An air tee lies against the flat back of a post in a toy car and has to be kept there. Sizes are from the axis of the tee's stem, on the post's face.
- Tee: a round body 6 mm across and 9 mm long, lying across the post. A hose nipple leaves each end. The stem, 3.6 mm across and 3.7 mm at its nipple's barb, stands square to the post, and its hose shoulder is 9.5 mm from the face.
- Fixing: one ST2.2 × 9.5 screw, 9.2 mm up the post, in a hole 8.2 mm deep.
- The stem's hose follows a tank that swings through 92°, so it tugs the tee in changing directions.
- All three hoses can be refitted with the piece in place.
- 50,000 a year.

With a single screw the piece must locate the tee by shape. It is a saddle with a channel across it, 7.2 mm wide at the post and 6.05 mm high. The 6 mm tee lies in it with hardly any play in height. The ends are open for the two side hoses.

The roof is about 1.5 mm thick and has a 3.8 mm hole for the stem. That hole takes the tugs along and across the post, and it also keeps the tee from sliding out of the channel. The roof ends 2 mm below the stem's shoulder, so the hose goes fully on.

The screw sits in an 8 mm boss beside the saddle, with its head sunk to 2.5 mm above the post. That leaves 7 mm of screw in an 8.2 mm hole.

It is moulded in ABS, and the mould's core fills the saddle.

The model, in build123d:

```python
"""Tee retainer. z out of the post's back, y up it."""

from math import atan2, cos, radians, tan
from build123d import *

DRAFT = 0.6
CLEAR_D = 2.5
COUNTERBORE_D = 4.6
NIPPLE_D = 3.6
TEE_D = 6
RETAINER_BOSS = 9.2


def outline(points, z=0, inset=0):
    """The sketch through corners (x, y) or (x, y, radius) at height z, set in by inset."""
    corners = [Vector(p[0], p[1], z) for p in points]
    hand = 1 if sum(a.cross(b).Z for a, b in zip(corners, corners[1:] + corners[:1])) > 0 else -1
    bends = []
    for k, point in enumerate(points):
        come, go = (corners[k] - corners[k - 1]).normalized(), (corners[(k + 1) % len(points)] - corners[k]).normalized()
        turn = atan2(come.cross(go).Z, come.dot(go))
        corner = corners[k] + Vector(0, 0, hand).cross(come + go) * (inset / (1 + come.dot(go)))
        radius = max(point[2] - inset * (1 if turn * hand > 0 else -1), 0.2) if len(point) > 2 else 0
        run = radius * tan(abs(turn) / 2)
        crown = corner + (go - come).normalized() * (radius / cos(turn / 2) - radius) if radius else corner
        bends.append((corner - come * run, crown, corner + go * run, radius))
    edges = []
    for (start, crown, end, radius), following in zip(bends, bends[1:] + bends[:1]):
        edges += [Edge.make_three_point_arc(start, crown, end)] if radius else []
        edges.append(Edge.make_line(end, following[0]))
    return Face(Wire(edges))


def taper(length, draft=DRAFT):
    return abs(length) * tan(radians(draft))


def pad(points, z0, z1, inset=0, draft=DRAFT, edge=0, mode=Mode.ADD):
    """A prism that narrows from z0 to z1; edge rounds its far rim."""
    solid = Solid.make_loft([outline(points, z, inset + taper(z - z0, draft)).outer_wire() for z in (z0, z1)], ruled=True)
    if edge:
        solid = solid.fillet(edge, solid.edges().group_by(Axis.Z)[-1 if z1 > z0 else 0])
    if mode != Mode.PRIVATE:
        add(solid, mode=mode)
    return solid


def turned(profile, at=(0, 0, 0), way=(0, 0, 1), mode=Mode.ADD):
    """A body of revolution from its half section (radius, length)."""
    with BuildPart(mode=Mode.PRIVATE) as body:
        revolve(Plane.XZ * outline(profile), Axis.Z)
    solid = Plane(at, z_dir=way).location * body.part.solid()
    if mode != Mode.PRIVATE:
        add(solid, mode=mode)
    return solid


def boss(at, d, z0, z1, draft=DRAFT, lead=0, mode=Mode.ADD):
    """A round boss, d across at z0, that narrows to z1; lead chamfers its end."""
    tip, back = d / 2 - taper(z1 - z0, draft), lead if z1 > z0 else -lead
    end = [(tip, z1 - back), (tip - lead, z1)] if lead else [(tip, z1)]
    return turned([(0, z0), (d / 2, z0), *end, (0, z1)], (at[0], at[1], 0), mode=mode)


def hole(at, d, z0, z1, draft=0, lead=0):
    """A cored hole, d across at its mouth z0; lead chamfers the mouth."""
    mouth = [(d / 2 + lead, z0), (d / 2, z0 + (lead if z1 > z0 else -lead))] if lead else [(d / 2, z0)]
    turned([(0, z0), *mouth, (d / 2 - taper(z1 - z0, draft), z1), (0, z1)], (at[0], at[1], 0), mode=Mode.SUBTRACT)


def leaning(section, x0, x1, mode=Mode.ADD):
    """A prism along x with the section (y, z)."""
    return extrude(Plane.YZ.offset(x0) * outline(section), x1 - x0, dir=(1, 0, 0), mode=mode)


def saddle(inset=0, mode=Mode.ADD):
    return pad([(-5.5, -5.2, 1.2), (5.5, -5.2, 1.2), (5.5, 5.5, 1.2), (2.5, 7.5), (-2.5, 7.5), (-5.5, 5.5, 1.2)], 0, TEE_D + 1.5, inset=inset, draft=3, mode=mode)


with BuildPart() as retainer:
    saddle()
    boss((0, RETAINER_BOSS), 8, 0, 8.5, lead=0.6)
    leaning([(-TEE_D / 2 - 0.6, 0), (TEE_D / 2 + 0.6, 0), (TEE_D / 2 + 0.5, TEE_D + 0.05, 2), (-TEE_D / 2 - 0.5, TEE_D + 0.05, 2)], -6, 6, Mode.SUBTRACT)
    hole((0, 0), NIPPLE_D + 0.2, TEE_D - 1, TEE_D + 2)
    hole((0, RETAINER_BOSS), CLEAR_D, 0, 3)
    hole((0, RETAINER_BOSS), COUNTERBORE_D + 0.1, 8.5, 2.5, DRAFT)

result = retainer.part
```
